Push latches hold the upper doors of a kitchen cabinet. Each latch is a plastic cylinder 40 mm long that measures 10.18 mm over its ribs. Its collar seats on the front face of the cabinet floor's upturned edge. Design the part that grips the latch behind that edge.

- The latch's axis runs straight back, 11.5 mm above the floor's top.
- The upturned edge and its bend take up the first 3 mm behind the front face.
- A rod on cranks crosses the floor 99 mm behind the face, and swings up and forward to 84 mm.
- A hand pushes the latch back with up to 50 N.
- The floor's underside is in view, so no fastener may come through it.
- Warm, damp air.
- 100 a year.

With no fastener allowed through the floor, the holder is bonded, and its foot is sized for that. The foot is 24 × 30 mm, or 720 mm², so even if the latch's collar took none of the 50 N push, the glue would see only 0.07 MPa of shear. The push acts 11.5 mm above the floor, and the 30 mm length keeps the peel at the ends low as well.

It starts 3 mm behind the front face, clear of the sheet's bend, and ends 33 mm back. That grips most of the 40 mm latch and stays far from the rod. The plain 10 mm bore is a press fit on ribs of 10.18 mm. Sintering holds a bore only to about ±0.3 mm, which could swallow that 0.18 mm, so the bore is sintered at 9.5 mm and reamed to 10 mm; the model shows it finished.

The block rises 9 mm above the latch's axis, with 6 mm radii on its top edges, which leaves 4 mm of wall over the bore. It is sintered in PA12: 100 a year wouldn't repay a mould, and nylon gives slightly as the ribs go in.

The model, in build123d:

```python
"""Latch holder.

The origin is on the latch's axis, in the front face of the floor's edge; y runs back and z up, so the floor's top is at z = -11.5.
"""

from build123d import *

SOFFIT = 1255
SKIN = 1.5
CABINET_FLOOR = SOFFIT + SKIN
UPPER_LATCH = (90, 1268)
RIGHT = (1, 0, 0)
BACK = (0, 1, 0)
UP = (0, 0, 1)
ORIGIN, CUT, ON = (0, 0, 0), Mode.SUBTRACT, (Align.CENTER, Align.CENTER, Align.MIN)


def spot(at, z=UP, x=None):
    """The place whose z axis (and x axis) point as given."""
    return Plane(at, x_dir=x or (RIGHT if z[0] == 0 else BACK), z_dir=z).location


def front(y):
    return Plane.XZ.offset(-y)  # drawn in x and z, built forward


def mirrored(half):
    """A closed outline from its right half."""
    return half + [(-u, *rest) for u, *rest in half[::-1] if u]


def outline(points, plane=Plane.XY):
    """A face through the points; a third number rounds that corner."""
    with BuildSketch(plane) as sketch:
        Polygon(*[p[:2] for p in points], align=None)
        for u, v, radius in (p for p in points if len(p) == 3):
            fillet(sketch.vertices().sort_by_distance((u, v, 0))[0], radius)
    return sketch.sketch


def slab(plane, points, thick, mode=Mode.ADD, taper=0):
    face = outline(points, plane).face()
    extrude(face if face.normal_at().dot(plane.z_dir) * thick > 0 else -face, abs(thick), taper=taper, mode=mode)


def rods(points, way, d, length, mode=Mode.ADD):
    with Locations(*[spot(p, way) for p in points]):
        Cylinder(d / 2, length, align=ON, mode=mode)


def holes(points, way, d, depth):
    rods(points, way, d, depth, CUT)


HOLDER_Y = (3, 33)

with BuildPart() as holder:
    slab(front(HOLDER_Y[1]), mirrored([(12, CABINET_FLOOR - UPPER_LATCH[1]), (12, 9, 6)]), HOLDER_Y[1] - HOLDER_Y[0])
    holes([ORIGIN], BACK, 10, HOLDER_Y[1])

result = holder.part
```
